The bow end of a pressure tube needs a cap that seals it to 3 bar outside and 0.7 bar inside, and lets a camera look out. The tube is 100 mm across; its mouth is 94.6 mm for the first 7.2 mm, then tapers to a 93 mm sealing bore that ends 23 mm deep, and three M3 screws enter radially 5 mm from its end at 110°, 230° and 350°. In front, six M3 x 16 screws on an 84 mm circle hold a clear disc 98 mm across and 8 mm thick under a 3 mm ring, and the lens, 15 mm across, ends 2 mm behind that disc and needs at least 50 mm of clear view; 500 a year, for salt water.

Two sealing fits on one axis make this a turned part, in aluminium 6061-T6, anodised with masked threads. The plug carries two 2.5 mm O-rings in grooves of 89 mm. In the 93 mm bore they have 2.0 mm, a squeeze of 20 %. The first groove starts 10 mm in, behind the screws, and the tube's wider mouth lets the rings pass the screw holes untouched.

Water also gets behind the flange, as far as the first O-ring, so it presses the cap on with 0.3 × π/4 × 93² = 2.0 kN, and an 8 mm flange passes that to the tube's end. The screws only hold against inner pressure, 0.07 × π/4 × 93² = 475 N.

A groove 2.0 mm deep in the front face seals the disc with the same squeeze. The opening is 56 mm, through 17 mm of metal. Two shallow cuts behind the flange take a screwdriver, because tight O-rings hold a cap fast.

The part in CadQuery (millimetres):

```python
"""Front cap."""

import math
import cadquery as cq

PITCH = {2.5: 0.45, 3: 0.5, 4: 0.7, 5: 0.8, 6: 1, 8: 1.25, 10: 1.5}
HULL_D = 100
SEAL_BORE, PLUG_L, CAP_FLANGE, CAP_FLOOR, CAP_ROOM = 93, 22, 8, 9, 82
CORD, GROOVE_D, GROOVE_W, GROOVE_ZS = 2.5, 89, 3.4, (10, 15.5)
CAP_SCREW_Z, CAP_SCREW_ANGLES = 5, (110, 230, 350)
RELIEF_BORE = 94.6
RELIEF_L = 7.2
PRY_R, PRY_W, PRY_ANGLES = 47.6, 2, (45, 225)  # two slots in the flange, on the tube's side, take a screwdriver
VIEW_D = 56
WINDOW_SCREW_R = 42
FACE_GROOVE_D = 68
PLUG_R, STEP_R = SEAL_BORE / 2 - 0.05, RELIEF_BORE / 2 - 0.05
CAP_STEP = [(STEP_R, 0), (STEP_R, RELIEF_L - 0.2), (PLUG_R, RELIEF_L + 0.6)]
CAP_RIM = [(HULL_D / 2 - 0.6, -CAP_FLANGE), (HULL_D / 2, 0.6 - CAP_FLANGE), (HULL_D / 2, 0), *CAP_STEP,
           *[p for z in GROOVE_ZS for p in ((PLUG_R, z), (GROOVE_D / 2, z), (GROOVE_D / 2, z + GROOVE_W), (PLUG_R, z + GROOVE_W))],
           (PLUG_R, PLUG_L - 0.8), (PLUG_R - 0.8, PLUG_L), (CAP_ROOM / 2, PLUG_L), (CAP_ROOM / 2, CAP_FLOOR)]
FRONT_CAP = [(VIEW_D / 2, -CAP_FLANGE), *CAP_RIM, (VIEW_D / 2, CAP_FLOOR)]


def polar(r, angle):
    return (r * math.cos(math.radians(angle)), r * math.sin(math.radians(angle)))


def turned(profile):
    """A round body about z from corners (r, z)."""
    return cq.Workplane("XZ").polyline(profile).close().revolve(360, (0, 0), (0, 1))


def drill_depth(d, depth):
    return depth + 3 * PITCH[d]


def tapped(d, depth, above=0.0):
    """A blind tapped hole down from z = 0, with its core hole and drill point."""
    core, deep = (d - PITCH[d]) / 2, drill_depth(d, depth)
    return turned([(0, above), (d / 2, above), (d / 2, -depth), (core, -depth), (core, -deep), (0, -deep - 0.6 * core)])


def facing(at, way, x_dir):
    """The place at a point whose z points along way."""
    return cq.Location(cq.Plane(origin=at, xDir=x_dir, normal=way))


WINDOW_SCREWS = [polar(WINDOW_SCREW_R, 20 + 60 * k) for k in range(6)]
CAP_THREAD = 6
CAP_TAPS = [facing((*polar(STEP_R, a), CAP_SCREW_Z), (*polar(1, a), 0), (0, 0, 1)) for a in CAP_SCREW_ANGLES]


def make_cap(profile):
    cap = turned(profile)
    screw_hole = tapped(3, CAP_THREAD, 1).val()
    for tap in CAP_TAPS:
        cap = cap.cut(cq.Workplane(obj=screw_hole.moved(tap)))
    pry_slot = (
        cq.Workplane("XY", origin=(PRY_R, 0, -PRY_W))
        .box(HULL_D, HULL_D, PRY_W, centered=(False, True, False))
    )
    for a in PRY_ANGLES:
        cap = cap.cut(pry_slot.rotate((0, 0, 0), (0, 0, 1), a))
    return cap


face_groove = (
    cq.Workplane("XY", origin=(0, 0, -CAP_FLANGE))
    .circle((FACE_GROOVE_D + GROOVE_W) / 2)
    .circle((FACE_GROOVE_D - GROOVE_W) / 2)
    .extrude(0.8 * CORD)
)
cap = make_cap(FRONT_CAP).cut(face_groove)

window_hole = tapped(3, CAP_THREAD).val()
for xy in WINDOW_SCREWS:
    place = facing((*xy, -CAP_FLANGE), (0, 0, -1), (1, 0, 0))
    cap = cap.cut(cq.Workplane(obj=window_hole.moved(place)))

result = cap
```
